- Closes the cable box on the side of a robot's turret and carries what is fitted there.
- Datum: x from the turning axis, z from the floor.
- Box face: flat, corners at (−114, 204), (140, 204), (93, 298) and (−114, 298), rounded; its rim is about 13 mm wide.
- M4 threads in the rim at (−71, 210), (16, 210), (103, 210), (−107, 291), (−20, 292) and (62, 292).
- Outside: a cable gland M32 × 1.5 at (−68, 268) and a hose fitting M12 × 1.5 at (−31, 266), both of nylon, each with 9 mm of thread.
- Inside: a sealed junction block, held by two M4 screws at (−48, 237) and (40, 237).
- A rubber grommet in the slanted side stands 0.2 mm proud and must be pressed home.
- A 14 mm welding cable tugs at the gland with every arm movement.
- Spatter and dust; 400 a year.

The gland's thread sets the thickness. In 5 mm of steel, M32 × 1.5 gets just over three turns, so neither it nor the hose fitting needs a nut inside the box, where the junction block stands about 3 mm from the gland's thread. The gland is nylon, so its own thread is the weak one in steel or aluminium alike. What asks for steel is the junction block's two M4 screws, which get 5 mm of thread at most: ample in S235, scant in aluminium.

Everything is flat, so the plate is cut by laser, tapped in a jig, tumbled and painted. The outline follows the box and stands 1 mm over its edge all round, which hides the casting's scatter. Six 4.5 mm holes meet the rim's threads. The plate bears straight on the milled face and traps the grommet. I leave out a gasket, since the junction block behind is sealed itself.

The part in FreeCAD (millimetres):

```python
"""Cable plate, drawn flat: x is the distance from the turning axis, y the height from the floor, and z = 0 the face that lies on the box."""

import math
import FreeCAD as App
import Part
from FreeCAD import Vector

CLEAR = {3: 3.4, 4: 4.5, 5: 5.5, 6: 6.6, 8: 9, 10: 11, 12: 13.5, 14: 15.5}  # clearance holes


def around(centre, points):
    return [(centre[0] + a, centre[1] + b) for a, b in points]


def rounded_wire(corners):
    """A closed outline through corners (a, b, radius)."""
    pts = [Vector(a, b, 0) for a, b, radius in corners]
    runs = []
    for k, p in enumerate(pts):
        a = (p - pts[k - 1]).normalize()
        b = (pts[(k + 1) % len(pts)] - p).normalize()
        turn = a.getAngle(b)
        inward = (b - a).normalize()
        radius = corners[k][2]
        reach, sag = radius * math.tan(turn / 2), radius * (1 / math.cos(turn / 2) - 1)
        runs.append((p - a * reach, p + inward * sag, p + b * reach))
    edges = []
    for run, following in zip(runs, runs[1:] + runs[:1]):
        edges.append(Part.Arc(*run).toShape())
        edges.append(Part.LineSegment(run[-1], following[0]).toShape())
    return Part.Wire(edges)


TUB_TOP = 297
CABLE_BOX = [(-115, 203, 14), (142, 203, 17), (94, TUB_TOP + 2, 20), (-115, TUB_TOP + 2, 5)]
CABLE_PLATE_SCREWS = [(-71, 210), (16, 210), (103, 210), (-107, 291), (-20, 292), (62, 292)]
PLATE_T = 5
GLAND_AT, AIR_OUTLET_AT = (-68, 268), (-31, 266)
TURRET_BLOCK_AT, TURRET_BLOCK_SCREWS = (-4, 237), [(-44, 0), (44, 0)]
outline = CABLE_BOX
thickness = PLATE_T
holes = [(CLEAR[4], CABLE_PLATE_SCREWS), (32, [GLAND_AT]), (12, [AIR_OUTLET_AT]), (4, around(TURRET_BLOCK_AT, TURRET_BLOCK_SCREWS))]

part = Part.Face(rounded_wire(outline)).extrude(Vector(0, 0, thickness))
for d, points in holes:
    for x, y in points:
        part = part.cut(Part.makeCylinder(d / 2, thickness, Vector(x, y, 0)))

result = part
Part.show(result)
```
